A camera drone's eight arms are gripped between two round plates 20 mm apart. This is the lower one, and it rests on the landing gear. Datum: its centre, with +y aft.
- Arm clamps stand on it at radii of 40 and 80 mm, on eight lines at 22.5 + 45n degrees. Each foot is 6 mm (radial) by 28 mm, with two M3 screws 22 mm apart and two 2.3 mm pegs 6 mm apart.
- All screws are turned from above. Nuts can be held from below at radius 80, but not at radius 40.
- Landing gear: M3 screws from above at (±12, ±60).
- Four battery leads rise through the middle, still bending, within a radius of 19 mm. Rubber edging takes 1 mm all round.
- Adhesive lead clips, 12 x 20 mm, sit underneath at (±48, 46).
- One arm at full thrust presses down with 115 N at radius 40.
- 300 a year.

Everything that this plate meets is flat, so it is a disc routed from 2 mm laminate sheet (carbon twill in epoxy, 60 GPa or more), with no tool to pay off at 300 a year. The clamp feet reach out to a radius of 84 mm at their corners; a diameter of 180 mm leaves 6 mm beyond them.

The sixteen outer screws get 3.3 mm clearance holes. Nobody can hold a nut at the inner ring, so those sixteen holes are 4.2 mm and take press nuts that stay in the plate. Peg holes are 2.5 mm, which locates each clamp within 0.1 mm.

The central hole is 44 mm. With its edging that leaves a 21 mm radius, 2 mm more than the bending leads need. Two 16 mm windows are cut at the front only, because the lead clips need the face at the rear.

The model, in FreeCAD:

```python
"""Lower plate."""

import math
import FreeCAD as App
import Part
from FreeCAD import Vector

M3_CLEAR = 3.3
SHEET = 2  # thickness of the carbon laminate
ARMS = 8
ARM_ANGLES = [(k + 0.5) * 360 / ARMS for k in range(ARMS)]
HUB_D = 180
LOWER_HOLE = 44
CLAMP_RS = (40, 80)  # the inner and the outer ring of clamps
CLAMP_PITCH = 22
PEG_HOLE = 2.5
PEG_PITCH = 6
PRESS_NUT_HOLE = 4.2
HUB_WINDOW_R, HUB_WINDOW_D = 60, 16
BRACKET_Y = 60
BRACKET_SCREW_X = 12


def polar(r, angle):
    return r * math.cos(math.radians(angle)), r * math.sin(math.radians(angle))


def both(points):
    return [Vector(s * x, y, 0) for x, y in points for s in (-1, 1)]


def pairs(r, pitch):
    """Two points per arm, at r along the arm and half the pitch to each side."""
    return [App.Rotation(Vector(0, 0, 1), a).multVec(Vector(r, s * pitch / 2, 0)) for a in ARM_ANGLES for s in (-1, 1)]


def holes(points, diameter):
    return [Part.makeCylinder(diameter / 2, SHEET, p) for p in points]


ROOT_HOLES, CLAMP_HOLES = (pairs(r, CLAMP_PITCH) for r in CLAMP_RS)
PEG_HOLES = [p for r in CLAMP_RS for p in pairs(r, PEG_PITCH)]
BRACKET_HOLES = both([(BRACKET_SCREW_X, -BRACKET_Y), (BRACKET_SCREW_X, BRACKET_Y)])

plate = Part.makeCylinder(HUB_D / 2, SHEET)
plate = plate.cut(
    holes([Vector(0, 0, 0)], LOWER_HOLE)
    + holes(both([polar(HUB_WINDOW_R, -45)]), HUB_WINDOW_D)
    + holes(CLAMP_HOLES + BRACKET_HOLES, M3_CLEAR)
    + holes(ROOT_HOLES, PRESS_NUT_HOLE)
    + holes(PEG_HOLES, PEG_HOLE)
)

result = plate
Part.show(result)
```
